A fabric bellows protects the robot's tool shaft. Its lower end must travel with the tool flange but not turn with it. We need the ring between them.

Heights are from the top of the flange's disc. A thin ball bearing, 30 × 42 × 7 mm, sits on the flange's hub from 4 to 11 mm, between a 33 mm shoulder below and a circlip above, which hold its inner ring; its outer ring is yours to hold. The bellows ends in an elastic cuff with a free bore of 53.4 mm from 1.5 to 8 mm. Above that it opens to 57 mm, up to 12.5 mm. The cuff must go on by hand and stay on while the bellows stretches over a 340 mm stroke and pulls upward.

The flange spins at up to 2,000°/s in either direction just below. Oil mist settles on everything. 800 a year.

Everything here is round and the bearing needs a true seat, so the ring is turned from 6061 and anodised.

The bearing is pressed into a 41.98 mm bore, 0.02 mm under its size. It rests on a 2.5 mm lip with a 39 mm opening, which touches only the outer ring. When the bellows pulls upward, that lip pushes on the bearing and the load passes to the hub.

Outside, the cuff stretches from 53.4 to 54 mm and grips. Over it stands a rim of 55.6 mm, 0.8 mm proud on each side. The cuff sits under this rim and cannot creep upward. The rim's top edge has a 0.8 mm chamfer so that the cuff slides over by hand.

The ring starts 1.5 mm above the spinning disc and ends at 12 mm, inside the room that the bellows leaves.

The part in OpenSCAD (millimetres):

```openscad
// Swivel ring. The bellows' cuff is stretched over its rim and sits under it. Z counts from the robot's foot; the top of the flange's disc is at 284.

$fn = 96;

TIGHT = 0.02;
DISC_TOP = 284;
SWIVEL_Z = 288;
SWIVEL_BEARING = [30, 42, 7];
SWIVEL_D = 54;
SWIVEL_RIM = 292;

function xy(p) = [p[0], p[1]];
function toward(from, to, distance) = from + distance * (to - from) / norm(to - from);

// A turned outline (radius, z, chamfer) with its corners broken.
function chamfered(points) = [
    for (i = [0 : len(points) - 1])
        let (
            n = len(points),
            here = xy(points[i]),
            before = xy(points[(i + n - 1) % n]),
            after = xy(points[(i + 1) % n])
        )
        each len(points[i]) > 2
            ? [for (p = [before, after]) toward(here, p, points[i][2])]
            : [here]
];

module turned(outline) {
    rotate_extrude() polygon(outline);
}

SWIVEL_RING = chamfered([
    [19.5, DISC_TOP + 1.5, 0.3],
    [SWIVEL_D / 2, DISC_TOP + 1.5, 0.5],
    [SWIVEL_D / 2, SWIVEL_RIM],
    [SWIVEL_D / 2 + 0.8, SWIVEL_RIM],
    [SWIVEL_D / 2 + 0.8, SWIVEL_Z + 8, 0.8],
    [(SWIVEL_BEARING[1] - TIGHT) / 2, SWIVEL_Z + 8, 0.5],
    [(SWIVEL_BEARING[1] - TIGHT) / 2, SWIVEL_Z],
    [19.5, SWIVEL_Z],
]);

turned(SWIVEL_RING);
```
